On top of a robot's forearm, at its rear, a swivelling mast guides the hose bundle to the wrist. We need the piece that carries the mast's foot.

Datum: midway between two M8 threads in the arm's top, which stand 100 mm apart across the arm. The foot is 40 mm round and belongs 114 mm behind and 84 mm to the right. It has two M8 threads in its underside, 24 mm apart across the arm. A hose clip needs an M6 thread 38 mm ahead and 50 mm to the left.

Mast, hoses and return spring weigh about 5 kg and are shaken at up to 3 g. The spring reaches about 550 mm ahead and to the right of the mast, so their centre of gravity lies about 240 mm from the foot's centre. The hoses pull with up to 130 N, 122 mm above the foot's base. Builders may take the whole assembly off to suit their cell. 400 a year.

Everything here lies on one level, so a flat plate does the job: 10 mm 6061-T6, cut by laser, tapped and powder coated. No bends or welds are needed.

The foot stands 114 mm behind the arm's screws, and the spring carries the load out to the side. Between foot and screws its lever is nowhere longer than 240 mm. Shaken weight gives 150 N × 0.24 m = 36 N m, and the hoses' pull adds 130 N × 0.122 m = 16 N m. Halfway out the plate is about 120 mm wide. Part of the 52 N m only twists it, but even if all of it bends the plate, the stress there is about 26 MPa, and 6061-T6 yields at about 240 MPa. The 10 mm thickness also gives the clip's M6 screw a full thread without a nut.

The outline is 136 mm wide over the arm, then runs back and to the right to the foot, 24 mm beyond its centre. The rear left corner carries nothing and is cut away.

All four M8 screws pass through 9 mm holes. The foot's two come from below, where the plate overhangs the arm's end. Two screws free the whole assembly.

The model, in OpenSCAD:

```openscad
// Mast plate. x runs forward along the arm, y to the left, and z up from the arm's top. The datum midway between the arm's two threads is at (-170, 0, 0).

$fn = 96;
eps = 0.01;

CLEAR_M8 = 9;
CLIP_SCREW_D = 6;

LOAD_PADS = [[-170, -50], [-170, 50]];
DECK_SHEET = 10;
DECK_HALF = 68;
DECK_R = 10;
PIVOT_SCREWS = [[0, -12], [0, 12]];
MAST_PIVOT = [-284, -84];
MAST_CLIP = [-132, 50];

// A quarter circle's points, counterclockwise from angle a.
function quarter(centre, r, a) =
    [for (i = [0 : $fn / 4]) centre + r * [cos(a + i * 360 / $fn), sin(a + i * 360 / $fn)]];

MAST_PLATE = [
    each quarter([MAST_PIVOT.x - 24 + DECK_R, MAST_PIVOT.y - 24 + DECK_R], DECK_R, 180),
    [-250, MAST_PIVOT.y - 24],
    [-200, -DECK_HALF],
    each quarter([-120 - DECK_R, -DECK_HALF + DECK_R], DECK_R, 270),
    each quarter([-120 - DECK_R, DECK_HALF - DECK_R], DECK_R, 0),
    [-190, DECK_HALF],
    [MAST_PIVOT.x - 24, -50]
];

module hole(at, d) {
    translate([at.x, at.y, -eps])
        cylinder(d = d, h = DECK_SHEET + 2 * eps);
}

difference() {
    linear_extrude(DECK_SHEET)
        polygon(MAST_PLATE);

    for (p = LOAD_PADS)
        hole(p, CLEAR_M8);
    for (p = PIVOT_SCREWS)
        hole(MAST_PIVOT + p, CLEAR_M8);

    // clip screw
    hole(MAST_CLIP, CLIP_SCREW_D);
}
```
